The foot of a sprue picker's swinging frame: it joins the swing shaft to two upright guide rods. Datum: shaft axis and the top of the shaft's 30 mm collar, on which the part rests; Y runs from rod to rod.

- Shaft: 25 mm, 8 mm key; a 33 mm space for the washer from 32 mm up.
- Rods: 16 mm, at Y ±70, lower ends at 18 mm, each held by an M8 screw from below.
- Side rails: inner faces at Y ±116, chamfered corners, M5 screws at 8 and 33 mm.
- Drive crank: foot 36 wide and 12 thick, on the back at Y 24 to 60, two M6; 880 N on a 68 mm crank.
- Swing stop: meets the back face at Y 89, 18 mm up, with 390 N once at rest.
- Key screw: M6, through the hub onto the key, 20 mm up.
- Shipping lock: two M6 screws in the front at Y -54 and -30, 32 mm up.
- Stop pins for kick and rod collar: 6 mm, pressed 13 mm deep into the top, at Y 88 and at Y 80, the second 8.5 mm toward the back.
- The rods must stand parallel to the shaft.
- It swings each cycle, so keep it light. 300 a year.

Parallel rods decide the process: shaft bore and both rod seats are bored in one set-up, in a block milled from 6061, which also keeps the swinging mass down.

The block is a bar 28 mm thick, 40 high and 231 long, which leaves 0.5 mm to each rail. Around the shaft it swells to a 48 mm hub, blended into the bar. The keyway is broached.

Each rod sits 22 mm deep with 6 mm of metal in front of it and behind. Below its end a 6 mm web remains, and the M8 head pulls against that from a counterbore.

The crank's foot goes into a 12 mm deep pocket, so the pocket's walls take the drive force sideways and the two M6 screws mainly clamp. Beside the pocket, 16 x 40 mm is left. Even the drive's full torque, 880 N × 68 mm = 60 N m, would bend that section to only about 50 MPa, with a screw's counterbore taken off.

The ends carry chamfers that match the rails, with eight M5 threads square to them.

CAD program (CadQuery, mm):

```python
"""Root block."""

import math
import cadquery as cq

SIDES = (-1, 1)
PITCH = {3: 0.5, 4: 0.7, 5: 0.8, 6: 1, 8: 1.25, 10: 1.5, 12: 1.75}
CLEAR = {3: 3.4, 4: 4.5, 5: 5.5, 6: 6.6, 8: 9}
COUNTERBORE = {3: 6, 4: 7.5, 5: 9, 6: 11, 8: 14}
LEAD_IN = 0.5
PRESS = 0.02
MAIN_BEARING = (25, 52, 15, 33.6)  # 6205: bore, outside, width, inner ring
SHAFT_D = MAIN_BEARING[0]
KEY_Z = 107
KEY_ANGLE = -45
KEYWAY_TO, KEYWAY_W = 15.8, 8.04
WASHER_D = 32
WASHER_Z = 121
RAM_Z = 107
CRANK_Y = (24, 60)
CRANK_FOOT = 12
CRANK_SCREWS = [(54, 121), (44, RAM_Z)]
ROOT_Z = (89, 129)
RAIL_DEPTH, RAIL_Y, RAIL_WALL, RAIL_CHAMFER = 34, (96, 119), 3, 7
RAIL_SCREW_Z = (97, 122, 611)
BAR_T = 28
HUB_R = 24
SHIPPING_SCREWS, ROOT_SCREW_SUNK = [(-54, 121), (-30, 121)], 6.5
ROD_D, ROD_Y, ROD_Z, ROD_WEB = 16, 70, (107, 607), 6
ANVIL_D, ANVIL_L, ANVIL_Y, ANVIL_TOP = 6, 24, 88, 140
COLLAR_PIN_AT = (-8.5, 80)


def tan(degrees):
    return math.tan(math.radians(degrees))


def rail_screws(z, sunk=0):
    """Point and outward direction of the screws in the side rails' chamfers."""
    middle = RAIL_CHAMFER / 2
    normals = [(s, t, cq.Vector(s, t, 0).normalized()) for t in SIDES for s in SIDES]
    return [
        (cq.Vector(s * (RAIL_DEPTH / 2 - middle), t * (RAIL_Y[1] - middle), z) - out * sunk, out)
        for s, t, out in normals
    ]


def turned(profile, at, axis):
    """A body of revolution through (diameter, height) corners."""
    body = (
        cq.Workplane("XZ")
        .polyline([(d / 2, h) for d, h in profile])
        .close()
        .revolve(360, (0, 0, 0), (0, 1, 0))
    )
    place = cq.Location(cq.Plane(origin=at, xDir=None, normal=axis))
    return cq.Workplane(obj=body.val().moved(place))


def drill_point(d, depth):
    return [(d, depth), (0, depth + d / 2 / tan(59))]


def tapped(at, axis, d, depth):
    """Blind threads, drilled three pitches deeper."""
    core = round(d - PITCH[d] + 0.01, 1)
    return turned([(0, 0), (d, 0), (d, depth), (core, depth), *drill_point(core, depth + 3 * PITCH[d])], at, axis)


def seat(at, axis, d, depth, blind=False):
    """Fitted bores with a lead-in."""
    end = drill_point(d, depth) if blind else [(d, depth), (0, depth)]
    return turned([(0, 0), (d + 2 * LEAD_IN, 0), (d, LEAD_IN), *end], at, axis)


def frame_bar():
    """The outline of the bar, whose ends fit inside the side rails."""
    x, y = BAR_T / 2, RAIL_Y[1] - RAIL_WALL - 0.5
    cut = x + y - (RAIL_DEPTH / 2 + RAIL_Y[1] - RAIL_CHAMFER - RAIL_WALL * math.sqrt(2))
    end = [(x, y - cut), (x - cut, y), (cut - x, y), (-x, y - cut)]
    return end + [(-a, -b) for a, b in end]


low, high = ROOT_Z
height, front = high - low, BAR_T / 2
up, down, back = (0, 0, 1), (0, 0, -1), (-1, 0, 0)

root = cq.Workplane("XY").polyline(frame_bar()).close().extrude(height)
root = root.union(cq.Workplane("XY").circle(HUB_R).extrude(height))
for s, blend in ((-1, 8), (1, 15)):
    root = (
        root.edges("|Z")
        .filter(lambda e: abs(e.Center().y) < HUB_R and abs(e.Center().x - s * front) < 0.01)
        .fillet(blend)
    )

root = root.cut(seat((0, 0, 0), up, SHAFT_D, height))
root = root.cut(
    cq.Workplane("XY", origin=(0, 0, WASHER_Z - low)).circle((WASHER_D + 1) / 2).extrude(high - WASHER_Z)
)
root = root.cut(
    cq.Workplane("XY")
    .box(KEYWAY_TO, KEYWAY_W, height, centered=(False, True, False))
    .rotate((0, 0, 0), (0, 0, 1), KEY_ANGLE)
)
key_axis = (math.cos(math.radians(KEY_ANGLE)), math.sin(math.radians(KEY_ANGLE)), 0)
root = root.cut(
    cq.Workplane(cq.Plane(origin=(0, 0, KEY_Z + 2 - low), xDir=(0, 0, 1), normal=key_axis))
    .circle(6 / 2)
    .extrude(HUB_R + 2)
)

for s in SIDES:
    root = root.cut(seat((0, s * ROD_Y, height), down, ROD_D, high - ROD_Z[0]))
root = (
    root.copyWorkplane(cq.Workplane("YX"))
    .pushPoints([(s * ROD_Y, 0) for s in SIDES])
    .cboreHole(CLEAR[8], COUNTERBORE[8], ROD_Z[0] - ROD_WEB - low, height)
)

root = root.cut(
    cq.Workplane("XY", origin=(-front, CRANK_Y[0], 0))
    .box(CRANK_FOOT, CRANK_Y[1] - CRANK_Y[0], height, centered=False)
)
root = (
    root.copyWorkplane(cq.Workplane("YZ", origin=(front + 1, 0, 0)))
    .pushPoints([(y, z - low) for y, z in CRANK_SCREWS])
    .cboreHole(CLEAR[6], COUNTERBORE[6], ROOT_SCREW_SUNK + 1, BAR_T)
)
root = (
    root.copyWorkplane(cq.Workplane("YZ", origin=(front + 1, 0, 0)))
    .pushPoints([(y, z - low) for y, z in SHIPPING_SCREWS])
    .hole(COUNTERBORE[6], ROOT_SCREW_SUNK + 1)
)
for y, z in SHIPPING_SCREWS:
    root = root.cut(tapped((front - ROOT_SCREW_SUNK, y, z - low), back, 6, 14))

for x, y in [(0, ANVIL_Y), COLLAR_PIN_AT]:
    root = root.cut(seat((x, y, height), down, ANVIL_D - PRESS, high - ANVIL_TOP + ANVIL_L - 0.3, blind=True))

for z in RAIL_SCREW_Z[:2]:
    for at, out in rail_screws(z - low, sunk=RAIL_WALL):
        root = root.cut(tapped(at, out * -1, 5, 8.5))

result = root
```
